Upright pipes in a cooling unit are held by bought clips that must stand well off a steel partition. One pattern of bracket is wanted for two places: a filter drier of 20 mm and a pipe of 6.35 mm.

Datum, in mm: the clip's flat seat is x = 0 with the pipe on the -x side; the partition's face is y = 0; z = 0 is the clip's mid-height.

- In both places the clip's M5 screw runs along x at y 47.3. The clip's band is 12 wide.
- The partition has two M4 studs at x 11, z ±11.
- At most 0.1 kg hangs on each clip. A compressor nearby shakes at 47.5 Hz.
- Free room: to y 72, and to x 27.
- Damp outdoor air.
- Volume: 4,000 a year.

The clip's seat stands square to the partition, so a plain angle with one bend is enough. I cut and fold it from galvanised steel 1.5 thick.

Vibration sets the thickness. The leg is 38 wide and loaded 47.3 from its root: 3 x 210,000 x 10.7 / 47.3³ = 64 N/mm. With 0.1 kg that gives about 127 Hz, well above the compressor's 47.5. In 1 mm sheet it would be about 69 Hz, too close for comfort.

The leg is 56.8 long, which leaves 9.5 beyond the screw. A pressed-in M5 nut in a 6.4 hole takes the clip's screw, so nobody has to hold a loose nut behind the leg. The free corners are rounded to 5.

The foot is 19 wide. Its two holes are 5 for the M4 studs, so the bracket can shift by 0.5 to meet the brazed pipe without straining it.

The part in FreeCAD (millimetres):

```python
"""Pipe bracket."""

import math

import FreeCAD as App
import Part
from FreeCAD import Vector

T = 1  # panels; every inside bend radius is one thickness
T_HEAVY = 1.5  # this bracket
TAB = 19  # riveted or bolted flange, over the outside
TAB_HOLE = 11  # its holes, from the outside of the bend
M4_WIDE = 5  # lets the bracket shift on its M4 studs
CLINCH_M5 = 6.4
WALL_Y = 90  # the partition's cabinet-side face, counted like DRIER_Y from the unit's front; the bracket stands on the other face, T further back
DRIER_Y = 119.8
DRIER_D = 20
BAND_REACH = 8.5
CLIP_SCREW_Y = DRIER_Y + DRIER_D / 2 + BAND_REACH
PIPE_BRACKET_W, PIPE_BRACKET_PITCH = 38, 22
LEFT = Vector(-1, 0, 0)
AFT = Vector(0, 1, 0)

CLIP_HOLE = Vector(0, CLIP_SCREW_Y - WALL_Y - T, 0)
PIPE_BRACKET_HOLES = [Vector(TAB_HOLE, -T, side * PIPE_BRACKET_PITCH / 2) for side in (-1, 1)]


def fold(height, width, length, t=T):
    """An angle with its heel on the origin, height up Y and width along X, length wide about the XY plane."""
    z = -length / 2
    bend = 2 * t  # outside radius, and the bend's centre from both outer faces
    outside = bend - bend * math.sqrt(0.5)
    inside = bend - t * math.sqrt(0.5)
    section = Part.Wire([
        Part.makeLine(Vector(0, height, z), Vector(0, bend, z)),
        Part.Arc(Vector(0, bend, z), Vector(outside, outside, z), Vector(bend, 0, z)).toShape(),
        Part.makeLine(Vector(bend, 0, z), Vector(width, 0, z)),
        Part.makeLine(Vector(width, 0, z), Vector(width, t, z)),
        Part.makeLine(Vector(width, t, z), Vector(bend, t, z)),
        Part.Arc(Vector(bend, t, z), Vector(inside, inside, z), Vector(t, bend, z)).toShape(),
        Part.makeLine(Vector(t, bend, z), Vector(t, height, z)),
        Part.makeLine(Vector(t, height, z), Vector(0, height, z)),
    ])
    return Part.Face(section).extrude(Vector(0, 0, length))


def pierce(shape, places, way, d, reach=5):
    for place in places:
        shape = shape.cut(Part.makeCylinder(d / 2, 2 * reach, place - way * reach, way))
    return shape


# the origin is its heel, on the partition
top = CLIP_HOLE.y + TAB / 2
bracket = fold(top, TAB, PIPE_BRACKET_W, T_HEAVY)
bracket = pierce(bracket, PIPE_BRACKET_HOLES, AFT, M4_WIDE)
bracket = pierce(bracket, [CLIP_HOLE], LEFT, CLINCH_M5)
corners = [
    e for e in bracket.Edges
    if abs(e.CenterOfMass.y - top) < 1e-4 and abs(e.Length - T_HEAVY) < 1e-4
]
bracket = bracket.makeFillet(5, corners)

result = bracket
Part.show(result)
```
